- One of four caps that hold the two halves of a toy robot's head together. This one also marks the panel's negative terminal.
- Datum: the end face of an 8 mm round knuckle.
- From it stands a boss, 6 mm in diameter and 2.7 mm long, with a 3.6 mm hollow. It is split along its axis: each head half brings one half of it.
- Fitted and removed by a child's fingers, without tools, with less than 80 N.
- Lifting the car by the upper half of the head puts about 0.2 N on each cap.
- The sign must be readable without print, and must last.
- Nothing limits the room outward.
- Dry use, indoors and in the sun. 200,000 needed a year.

A ring round both half-bosses locks them, so the part is a small cup. Its bore is 5.97 mm for the 6 mm boss. That squeeze, about 2.3 MPa over 45 mm², takes 20 to 30 N to push on at a friction of 0.2 to 0.3, well under the 80 N limit. Pulling it off takes as much, and a child's pinch of about 40 N, at a skin friction of 0.5, pulls 2 x 0.5 x 40 = 40 N. A bore of 5.91 mm, with three times the squeeze, would take 60 to 90 N, which is 20 to 50 N too much for that pinch. The lighter grip is enough for a cap that nothing pulls outward. Each 0.01 mm on the bore is worth 7 to 10 N, so the mould's core starts a little thick and is polished down until the first caps grip their bosses. The bore is 2.75 mm deep, so the rim seats on the knuckle before the boss bottoms. A lead-in at the mouth brings the two halves together.

Outside it is 8.4 mm across at the rim, just over the knuckle. The outer end is rounded by 1 mm, and its wall is 1.35 mm thick.

The minus sign is a raised bar, 5 x 1.1 mm and 0.4 mm high, so it needs no printing and cannot rub off quickly. ABS is moulded with the parting at the open rim, where the cap is widest, and the gate on the side just above it.

CAD program (CadQuery, mm):

```python
"""Minus cap."""

import math

import cadquery as cq

SPRUNG = 0.03  # interference of the bore on the boss, on the diameter; small, so that a child can pull the cap off
LEAD = 0.3  # lead-in chamfers
DRAFT = 1
HALF = 18.5  # from the car's middle to the knuckle's end face
KNUCKLE_R = 4
CAP_BOSS_D = 6
CAP_BOSS_END = 21.2


def cap(d, bore_d, boss_l, length, edge):
    """A cup, open on z = 0, that is pressed over the two halves of a boss."""
    r = (bore_d - SPRUNG) / 2
    depth = boss_l + 0.05
    top_r = d / 2 - length * math.tan(math.radians(DRAFT))
    return (
        cq.Workplane("XZ")
        .polyline(
            [
                (r + LEAD, 0),
                (d / 2, 0),
                (top_r, length),
                (0, length),
                (0, depth),
                (r, depth),
                (r, LEAD),
            ]
        )
        .close()
        .revolve(360, (0, 0, 0), (0, 1, 0))
        .faces(">Z")
        .edges()
        .fillet(edge)
    )


length = CAP_BOSS_END - HALF + 1.4
bar = cq.Workplane("XY").workplane(offset=length).rect(5, 1.1).extrude(0.4)
pole = cap(2 * KNUCKLE_R + 0.4, CAP_BOSS_D, CAP_BOSS_END - HALF, length, 1).union(bar)

result = pole
```
